This is the rear one of two uprights that carry a beam with a 5.1 kg survey scanner above a robot's deck.
- Datum: the deck's top. The beam's flat underside lies 310 mm above it.
- Deck: 4.76 mm plate. Two M8 screws come up through it, 40 mm apart across the robot.
- Beam: two M8 screws come down through it, also 40 mm apart across the robot, and reach 18 mm into the post.
- Cable clips with M4 screws are fitted on one side, about 124 and 274 mm up, and must be movable.
- The scanner's middle is about 480 mm above the deck. Sideways shocks of 1 g put some 19 N m into this post's foot.
- Indoor use. Twelve robots are built a year, with one such post each.

Screws enter both ends, and clips must move along one side. A slotted aluminium profile of 40 x 80 mm does both as it comes: its two cores lie 40 mm apart, on the screws' spacing, and its 8 mm slots take the clips' nuts anywhere. A welded tube would need end plates and drilled clip holes.

The 80 mm side stands across the robot, against the sideways moment. The foot then tips about an edge 60 mm from the far screw, so 19 N m puts about 280 N into that screw, which is little for an M8.

The work is a square saw cut to 310 mm and M8 threads 24 mm deep in both cores at each end. That takes the beam screws' 18 mm with room to spare. Both ends are alike, so the post cannot be fitted upside down.

The part in CadQuery (millimetres):

```python
"""Tail post."""

import cadquery as cq

PROFILE_W, PROFILE_H, SLOT_PITCH, CORE_D, PROFILE_R = 80, 40, 40, 6.8, 3
SLOT_W, SLOT_LIP, SLOT_DEPTH, PROFILE_WALL = 8.2, 4.5, 12.25, 2
CORES = (-SLOT_PITCH / 2, SLOT_PITCH / 2)
END_TAP = 24
TAIL_POST_L = 310


def profile_section(length):
    """40 x 80 with six slots, two cores and five hollows."""
    half, mouth = PROFILE_H / 2, SLOT_W / 2
    flank = [(mouth, 0), (mouth, -SLOT_LIP), (7, -SLOT_LIP), (7, -PROFILE_WALL), (10.5, -PROFILE_WALL), (10.5, -7.5), (5.75, -SLOT_DEPTH)]
    slot = cq.Workplane("XY").polyline([(-x, y) for x, y in flank] + flank[::-1]).close().extrude(length)
    slots = [slot.translate((x, half, 0)) for x in CORES]
    slots.append(slot.rotate((0, 0, 0), (0, 0, 1), -90).translate((PROFILE_W / 2, 0, 0)))
    hollow = [(SLOT_DEPTH, 5.75), (7.5, 10.5), (7.5, half - PROFILE_WALL)]
    outline = hollow + [(-x, y) for x, y in hollow[::-1]] + [(-x, -y) for x, y in hollow] + [(x, -y) for x, y in hollow[::-1]]

    section = cq.Workplane("XY").rect(PROFILE_W, PROFILE_H).extrude(length).edges("|Z").fillet(PROFILE_R)
    for s in slots:
        section = section.cut(s).cut(s.rotate((0, 0, 0), (0, 0, 1), 180))
    section = section.cut(cq.Workplane("XY").polyline(outline).close().extrude(length))
    corners = (
        cq.Workplane("XY")
        .rarray(PROFILE_W - 9.5, PROFILE_H - 9.5, 2, 2)
        .rect(5.5, 5.5)
        .extrude(length)
        .edges("|Z")
        .fillet(1)
    )
    cores = cq.Workplane("XY").pushPoints([(x, 0) for x in CORES]).circle(CORE_D / 2).extrude(length)
    return section.cut(corners).cut(cores)


length = TAIL_POST_L
tapped = (0, TAIL_POST_L)

bar = profile_section(length)
for z in tapped:
    bar = bar.cut(
        cq.Workplane("XY", origin=(0, 0, z))
        .pushPoints([(x, 0) for x in CORES])
        .circle(8 / 2)
        .extrude(END_TAP, both=True)
    )

result = bar
```
